A drone's navigation lights shine through a window in each motor pod, 240 windows a year. Datum: the pod's vertical axis, x outward.

- The opening is 21.3 mm wide and 42.3 mm high with rounded corners of about 2.65 mm, in a round surface of 24.4 mm radius. Its seat has a radius of 22.5 mm in the pod's lower half and 21.8 mm in the upper, where foam 1 mm thick is pressed to 0.7 mm.
- The pod is split across the opening, 2 mm above its middle. The window stays with the lower half and lies on foam in the upper.
- Three lamps stand in a vertical row, 5.5 mm apart, the middle one 1 mm above the opening's middle. Their board's front face is 19.5 mm from the axis.
- The lamps should read as a soft patch of light, not as three points.
- Sun, rain and propeller wash; no other load.

Three small lamps have to look like one light, so the window should scatter as well as pass it. A translucent resin does that in its bulk, and printing makes the curved piece without a mould. It stands on its end while it is printed, and it still needs a clear paint against the sun.

The lens is a curved plate 2 mm thick, from the seat's 22.5 mm radius to 24.5 mm, so it stands 0.1 mm proud of the pod. At 21 × 42 mm with 2.5 mm corners it has 0.15 mm of play all round. It is one piece across the pod's seam; it is bonded to the lower half only, and the pod still opens.

The board's face lies 3 mm behind the lens. Opposite each lamp the inner face has a hollow, part of a 4 mm radius ball and 0.7 mm deep. The ball's centre lies 0.3 mm behind the board's face, close to the lamp, so the light enters nearly straight and stays wide in the resin, where a plain face would narrow it. The lens keeps 1.3 mm there, which scatters less than the full 2 mm; light a first print and look for three points before the rest are made. The outside stays smooth and sheds water.

The model, in FreeCAD:

```python
"""Light lens. Drawn from the light board's underside, looking along z."""

import FreeCAD as App
import Part
from FreeCAD import Vector

LENS_Y = -1  # middle of the lens, from the middle lamp
LENS_SIZE = (21, 42, 2.5)
LENS_R = (22.5, 24.5)
LIGHT_X = 18.5
LEDS, LED_DIMPLE = [(0, -5.5), (0, 0), (0, 5.5)], (4, 0.7)  # a hollow in the lens spreads each lamp: radius and depth


def pod_cylinder(radius):
    """A cylinder about the pod's axis, with its seam on the side away from the lens."""
    return Part.makeCylinder(radius, 2 * LENS_SIZE[1], Vector(0, LENS_Y + LENS_SIZE[1], -LIGHT_X), Vector(0, -1, 0))


# The navigation light's outline, between two radii of the pod
width, length, corner = LENS_SIZE
lens = Part.makeBox(width, length, LENS_R[1], Vector(-width / 2, LENS_Y - length / 2, 0))
lens = lens.makeFillet(corner, [e for e in lens.Edges if e.BoundBox.ZLength > 1])
lens = lens.common(pod_cylinder(LENS_R[1])).cut(pod_cylinder(LENS_R[0]))

radius, depth = LED_DIMPLE
for x, y in LEDS:
    dimple = Part.makeSphere(radius)
    dimple.Placement = App.Placement(
        Vector(x, y, LENS_R[0] - LIGHT_X + depth - radius), App.Rotation(Vector(0, 1, 0), 90)
    )
    lens = lens.cut(dimple)

result = lens.removeSplitter()
Part.show(result)
```
